This is the top cover of a round cleaning robot, 2,000 a year, which must shed splashes and pass on 300 N when somebody leans on the guard over its lidar. From the centre and the top face of the band on which it stands: eight M3 threads lie every 45 degrees from the front at 172 mm radius, but 166 mm at the two sides; the lid stays within 186 mm radius and 180 mm to the sides; the lidar, 76 mm across, rises through the middle and looks out 21 mm up; a foam ring, 73 mm inside and 84 mm outside, is glued under the lid and seals against the lidar; the guard, of 60.5 mm radius, seats 12 mm up with screws at ±33, ±33 mm; four blanking plugs with 9.4 mm necks and 11.8 mm heads press in at ±60, ±60 mm. A steel deck lies 23 mm down, and cables reach 3.9 mm up.

The lid is one moulding in PC-ABS, tough enough for a surface that people put things on, with a 3 mm wall.

Its top is level out to about 135 mm radius and falls 2.5 mm from there to the edge, so splashes run off, but for some drops that stay on the level part. The middle rises to a podium for the guard, and a collar 1.5 mm high round the 79 mm lidar opening keeps standing drops out; the foam ring stops what splashes into the 1.5 mm gap round the lidar. It ends well below the lidar's beam.

The wall alone would sag under 300 N. Four hollow pillars under the podium end 0.2 mm above the steel deck, so they touch only under load. Each has 34 mm² at its foot: 75 / 34 = 2.2 MPa if they share the load evenly. If somebody leans on one side and a single pillar takes it all, that is 300 / 34 = 8.8 MPa, still far below the 50 MPa or so at which PC-ABS yields.

Eight radial ribs stiffen the outer part. They end 4 mm above the band, just over the cables. The eight edge screws sit in counterbores, and the plugs' heads in recesses 1.2 mm deep.

The model, in FreeCAD:

```python
"""Lid. z runs up from the floor, so the band's top face lies at z = 324 (BAND_TOP); the front is toward -y."""

import math
import FreeCAD as App
import Part
from FreeCAD import Vector

DRUM = (195, 189, 140)  # radius, half width over the flats, blend radius
RADIUS, FLAT = DRUM[:2]
BAND_TOP = 324
LID_EDGE, LID_TOP, LID_WALL = 330.5, 333, 3
LID_SCREW_RADIUS, LID_SCREW_SEAT = 172, 326.5
LID_COLLAR = (85, 1.5)  # round the lidar
LID_PLUGS = [(x, y) for x in (60, -60) for y in (-60, 60)]
LID_PILLARS = [(x, y) for x in (26, -26) for y in (-47, 47)]  # they take a load on the guard down to the top deck
GUARD = (60.5, 55.5, 35)  # as DRUM
GUARD_LOW = 336
GUARD_SCREWS = [(x, y) for x in (33, -33) for y in (-33, 33)]
PLATE = 4
TOP_Z = 297
TOP_TOP = TOP_Z + PLATE
SIDES = (1, -1)


def oblong(width, height, x, z):
    """A rectangle's outline at height z, centred on (x, 0)."""
    corners = [Vector(x + sx * width / 2, sy * height / 2, z) for sx, sy in ((1, -1), (1, 1), (-1, 1), (-1, -1))]
    return Part.makePolygon(corners + corners[:1])


def plan(inset, z, sizes=DRUM):
    """The drum's outline at height z, so far under its skin."""
    radius, flat, blend = (size - inset for size in sizes)
    centre = Vector(flat - blend, math.sqrt((radius - blend) ** 2 - (flat - blend) ** 2), 0)
    way = Vector(centre).normalize()
    a, b, c = Vector(flat, centre.y, 0), centre + (way + Vector(1, 0, 0)).normalize() * blend, way * radius
    edges = []
    for s in SIDES:
        def p(v, sx, sy):
            return Vector(s * sx * v.x, s * sy * v.y, z)
        edges += [Part.LineSegment(p(a, 1, -1), p(a, 1, 1)).toShape(),
                  Part.Arc(p(a, 1, 1), p(b, 1, 1), p(c, 1, 1)).toShape(),
                  Part.Arc(p(c, 1, 1), Vector(0, s * radius, z), p(c, -1, 1)).toShape(),
                  Part.Arc(p(c, -1, 1), p(b, -1, 1), p(a, -1, 1)).toShape()]
    return Part.Wire(edges)


def drum(*levels, sizes=DRUM):
    """A body of the drum's outline through levels (inset, z)."""
    return Part.makeLoft([plan(inset, z, sizes) for inset, z in levels], True, True)


def rods(places, d, z0, z1, lean=0):
    """A round feature at each place, d across at z0; it narrows toward z1 by lean degrees a side."""
    end = d - 2 * abs(z1 - z0) * math.tan(math.radians(lean))
    low, high = (d / 2, end / 2) if z1 > z0 else (end / 2, d / 2)
    height = abs(z1 - z0)
    shapes = []
    for x, y in places:
        base = Vector(x, y, min(z0, z1))
        if lean:
            shapes.append(Part.makeCone(low, high, height, base))
        else:
            shapes.append(Part.makeCylinder(d / 2, height, base))
    return shapes


CENTRE = [(0, 0)]
LID_SCREWS = [((LID_SCREW_RADIUS - (RADIUS - FLAT) * (a % 180 == 90)) * math.sin(math.radians(a)), -LID_SCREW_RADIUS * math.cos(math.radians(a))) for a in range(0, 360, 45)]

lid = drum((9.5, BAND_TOP), (10, LID_EDGE - 1.2), (11.5, LID_EDGE), (60, LID_TOP))
lid = lid.fuse(drum((-17, LID_TOP - 1), (-16, LID_TOP), (-8, LID_TOP + 0.35), (-4.7, LID_TOP + 0.8), (-3.9, GUARD_LOW - 0.5), (-3, GUARD_LOW), sizes=GUARD))  # podium, blended in
lid = lid.fuse(rods(CENTRE, LID_COLLAR[0], GUARD_LOW, GUARD_LOW + LID_COLLAR[1], 10))
lid = lid.cut(drum((12.4, BAND_TOP - 1), (12.8, LID_EDGE - LID_WALL), (60.2, LID_TOP - LID_WALL)))
lid = lid.cut(drum((-1.5, LID_TOP - 4), (0, GUARD_LOW - LID_WALL), sizes=GUARD))
lid = lid.cut(rods(CENTRE, 79, LID_TOP - 4, GUARD_LOW + 2, 0.6))

rib = Part.makeLoft([oblong(91.8, 1.5, 114, LID_TOP - 5), oblong(92, 1.7, 114, LID_TOP - 2.5)], True, True)
lid = lid.fuse([rib.rotated(Vector(0, 0, 0), Vector(0, 0, 1), 22.5 + 45 * k) for k in range(8)])

lid = lid.fuse(rods(LID_SCREWS, 11.4, LID_EDGE - 1, BAND_TOP, 1))
lid = lid.cut(rods(LID_SCREWS, 7, LID_SCREW_SEAT, LID_TOP, -2))
lid = lid.cut(rods(LID_SCREWS, 3.4, BAND_TOP, LID_SCREW_SEAT))

lid = lid.cut(rods(LID_PLUGS, 12.4, LID_TOP - 1.2, LID_TOP))
lid = lid.cut(rods(LID_PLUGS, 9, LID_TOP - LID_WALL, LID_TOP))

lid = lid.cut(rods(GUARD_SCREWS, 3.2, LID_TOP - 1, GUARD_LOW))

lid = lid.fuse(rods(LID_PILLARS, 9.4, GUARD_LOW - LID_WALL, TOP_TOP + 0.2, 0.55))
lid = lid.cut(rods(LID_PILLARS, 5.8, TOP_TOP + 0.2, GUARD_LOW - LID_WALL, 0.55))

result = lid.removeSplitter()
Part.show(result)
```
